A servo's motor stands with its metal rear face 2.0 mm above a circuit board, directly over live transistors. Something must keep the two from touching electrically. Origin: the motor's axis, on its rear face; mm.

- Rear face: Ø15 with a 0.3 chamfer at the rim.
- Three motor pins leave the face toward the board at (0, 4.6), (1.4, 0) and (0, −4.6). Each has a Ø1.3 collar.
- The spinning shaft ends 0.2 inside the face and must stay free.
- 8.4 V at most; the controller cuts out at 85 °C.
- It is fitted by hand before the motor goes into its housing, and must stay in place upside down and under vibration.
- Yearly need: 3,000.

At 8.4 V any sound film insulates, so handling and room decide. PET film 0.2 mm thick stays flat across the open shaft end and leaves 1.8 mm above the board. It is self-adhesive, so it holds to the motor without further parts.

The disc is 14.4 mm across, exactly the flat inside the motor's chamfer. It covers the flat face up to its rim, with no edge overhanging to catch in the housing.

Three 1.5 mm holes clear the pins' collars by 0.1 mm all round. Since the middle pin stands off the axis, the holes also show which way round the disc goes.

The outline and all the holes are laser-cut in one setting, to ±0.05 mm in size and place. A steel-rule die holds only about ±0.25 mm, which is more than the 0.1 mm round the collars, and at 3,000 a year the laser also saves the tool.

CAD program (CadQuery, mm):

```python
"""Insulator. Keeps the motor's can off the transistors; the phase pins pass through it"""

import cadquery as cq

PHASE_PITCH = 4.6
PHASE_OFFSET = 1.4
PHASE_PINS = [(0, PHASE_PITCH), (PHASE_OFFSET, 0), (0, -PHASE_PITCH)]  # the middle one leaves the shaft's end free, and keys the board
INSULATOR_D, INSULATOR_T, INSULATOR_HOLE_D = 14.4, 0.2, 1.5

result = (
    cq.Workplane("XY")
    .circle(INSULATOR_D / 2)
    .pushPoints(PHASE_PINS)
    .circle(INSULATOR_HOLE_D / 2)
    .extrude(INSULATOR_T)
)
```
